All plugs of a robot enter through one opening at the rear of its base. This part closes it and carries them.

- Opening: 336 mm wide, from 42 to 150 mm above the floor, in a recess 416 mm wide with its ceiling at 180 mm.
- Base threads, M6, from the centre line and the floor: (±185, 32), (±185, 160), (±60, 30), (±60, 163). A 1.5 mm gasket lies between.
- Power socket: body 111 × 34 mm, flange 140 × 44 mm, M4 screws at 130 × 32 mm.
- Two round sockets: body 23 mm, flange 38 mm square, M4 at 28 × 28 mm.
- Air fitting: M16 × 1.
- Circuit board 110 × 90 mm behind, on M3 standoffs at 100 × 80 mm. Its six buttons, 30 and 44 mm apart, are pressed from outside through 16 mm plungers.
- An M6 earth screw inside.
- Water jets; plugs pulled by hand. We need 300 a year.

Sockets, fitting, board and earth wire screw to this plate from one side or the other, and loose nuts behind it would be out of reach and could leak. So the threads are cut in the plate itself, which sets its thickness: 4 mm gives the M16 × 1 fitting four turns and the M4 screws more than five. These threads go right through, and bare ones would let jet water in. So the fitting, the standoffs and all screws in them go in with thread sealant, the earth screw too: its ring terminal makes contact on the plate's face, which stays clean.

Flat S235, laser-cut and tapped, needs no tooling at this volume. Zinc plating resists water and leaves a conducting surface for the earth screw, which a painted plate wouldn't.

At 396 × 157 mm the plate covers the opening and all eight M6 threads, and stays inside the recess. The board with its buttons takes one half of the opening. The power socket lies low in the other half, with the two round sockets and the air fitting in a row above it, so their plugs can be reached separately. The cut-outs are 112 × 35 mm and 24 mm, about 1 mm larger than the sockets' bodies.

CAD program (FreeCAD, mm):

```python
"""Connector plate."""

import FreeCAD as App
import Part
from FreeCAD import Vector

CLEAR = {3: 3.4, 4: 4.5, 5: 5.5, 6: 6.6, 8: 9, 10: 11, 12: 13.5, 16: 17.5}


def grid(us, vs):
    return [(u, v) for u in us for v in vs]


def oblong(u0, u1, v0, v1, r):
    box = Part.makeBox(u1 - u0, v1 - v0, PANEL, Vector(u0, v0, 0))
    return box.makeFillet(r, [e for e in box.Edges if e.BoundBox.ZLength > PANEL / 2])


def holes(d, spots):
    return [Part.makeCylinder(d / 2, PANEL + 2, Vector(u, v, -1)) for u, v in spots]


PANEL_SCREWS = grid((-185, 185), (32, 160)) + grid((-60, 60), (30, 163))
PANEL = 4
POWER_AT, SIGNAL_AT, USER_AT, AIR_AT, PLATE_EARTH_AT, BRAKE_BOARD_AT = (-70, 70), (-130, 122), (-75, 122), (-20, 122), (24, 70), (102, 96)
POWER_SCREWS, ROUND_SCREWS = grid((-65, 65), (-16, 16)), grid((-14, 14), (-14, 14))  # heavy-duty housing size 24B, and M23 flange
BRAKE_BOARD = (110, 90)
BUTTONS = grid((-30, 0, 30), (-22, 22))


def shifted(spots, by):
    return [(u + by[0], v + by[1]) for u, v in spots]


def board_holes(size):
    return grid((5 - size[0] / 2, size[0] / 2 - 5), (5 - size[1] / 2, size[1] / 2 - 5))


plate = oblong(-198, 198, 18, 175, 10)

openings = [
    oblong(POWER_AT[0] - 56, POWER_AT[0] + 56, POWER_AT[1] - 17.5, POWER_AT[1] + 17.5, 3),
    *holes(24, [SIGNAL_AT, USER_AT]),
    *holes(CLEAR[6], PANEL_SCREWS),
    *holes(16, shifted(BUTTONS, BRAKE_BOARD_AT)),
]

# Threads run through the plate, at their nominal diameters
threads = [
    # sockets
    *holes(4, shifted(POWER_SCREWS, POWER_AT) + shifted(ROUND_SCREWS, SIGNAL_AT) + shifted(ROUND_SCREWS, USER_AT)),
    # standoffs
    *holes(3, shifted(board_holes(BRAKE_BOARD), BRAKE_BOARD_AT)),
    # earth screw
    *holes(6, [PLATE_EARTH_AT]),
    # air inlet
    *holes(16, [AIR_AT]),
]

result = plate.cut(openings + threads)
Part.show(result)
```
